- Ties two landing legs of a spraying drone into a ladder, so that they don't sway fore and aft.
- The legs are parallel 20 mm tubes with their axes 134 mm apart; the datum is midway between them.
- The tubes have no holes here, and the rung must slide on from their ends.
- When the craft is dragged by a skid, each leg puts 16 N m on its end of the rung, in the plane of both legs. Both moments turn the same way, so the bending is nil at the middle.
- It must not creep along the tubes.
- Wet crops, pesticide, stones.
- Needed: 6,000 a year.

With no holes to use, the rung has to grip. Each end is a ring, 26 mm long with a 2.5 mm wall, slit and pinched on its tube by an M3 screw 15 mm from the leg's axis. The slit runs on into the bar, so that the ring can close.

The bar stands 16 mm deep in the plane of bending and is 10 mm wide. Pockets from above and below leave two 2.2 mm side walls and a thin web, which keeps the moulding light and its thickness even. Bending is highest at the ends, so the pockets stop 40 mm from the middle. There the moment is 16 × 40/67 = 9.6 N m, and 9.6 N m/186 mm³ gives 52 MPa, about half of what moist glass-filled nylon bears.

The mould parts across the legs, so bores and pockets need no slides; one slide forms both screw holes.

CAD program (CadQuery, mm):

```python
"""Rung."""

import math
import cadquery as cq

DRAFT = 0.6
SMALL_COVE = 1
LEG_Y = 67
LEG_D = 20
CLAMP_R, CLAMP_BORE, CLAMP_LENGTH = 12.6, LEG_D / 2 + 0.1, 26
RUNG_HEIGHT = 16
RUNG_WIDTH = 10
PINCH_Y = 52
SLIT = 1.6
SLIT_ROOT = 30
RUNG_POCKETS = (-27.5, 0, 27.5)
CLEAR = {3: 3.4, 4: 4.5}


def turned(y, *profile):
    """A solid of revolution about an upright axis at y, from (radius, z) corners."""
    return cq.Workplane("XZ", origin=(0, y, 0)).polyline(profile).close().revolve(360, (0, 0, 0), (0, 1, 0))


def clamp_ring(y, bore):
    """A ring round a leg, drafted both ways from its middle; or its bore."""
    half = CLAMP_LENGTH / 2
    if bore:
        return turned(y, (0, -half), (CLAMP_BORE + 0.6, -half), (CLAMP_BORE + 0.12, 0.5 - half), (CLAMP_BORE, 0), (CLAMP_BORE + 0.12, half - 0.5), (CLAMP_BORE + 0.6, half), (0, half))
    return turned(y, (0, -half), (CLAMP_R - 0.14, -half), (CLAMP_R, 0), (CLAMP_R - 0.14, half), (0, half))


def pinch(part):
    """Bores both rings of a rung, slits them and pierces them for the pinch screws."""
    reach = 14
    flare = 2 * reach * math.tan(math.radians(DRAFT))
    slit = (
        cq.Workplane("XY", origin=(0, (SLIT_ROOT + LEG_Y) / 2, reach))
        .rect(SLIT + flare, LEG_Y - SLIT_ROOT + flare)
        .extrude(-reach, taper=DRAFT)
        .mirror("XY", union=True)
    )
    screw = cq.Workplane("YZ").center(PINCH_Y, 0).circle(CLEAR[3] / 2).extrude(9, both=True)
    end = clamp_ring(LEG_Y, True).union(slit).union(screw)
    return part.cut(end).cut(end.rotate((0, 0, 0), (0, 0, 1), 180))


half, side = RUNG_HEIGHT / 2, RUNG_WIDTH / 2
narrow = side - half * math.tan(math.radians(DRAFT))

rung = (
    cq.Workplane("XZ")
    .polyline([(-narrow, -half), (narrow, -half), (side, 0), (narrow, half), (-narrow, half), (-side, 0)])
    .close()
    .extrude(LEG_Y, both=True)
    .union(clamp_ring(LEG_Y, False))
    .union(clamp_ring(-LEG_Y, False))
)

# the corners where the bar runs into the rings
bar_end = LEG_Y - CLAMP_R
rung = rung.edges().filter(lambda e: bar_end - 0.5 < abs(e.Center().y) < bar_end + 1.5).fillet(SMALL_COVE)

# pockets from above and below, rounded but for their mouths
pocket = (
    cq.Workplane("XY", origin=(0, 0, half))
    .rect(RUNG_WIDTH - 4.4, 25.4)
    .extrude(1.2 - half, taper=1)
    .edges("not >Z")
    .fillet(SMALL_COVE)
    .mirror("XY", union=True)
)
for y in RUNG_POCKETS:
    rung = rung.cut(pocket.translate((0, y, 0)))

result = pinch(rung)
```
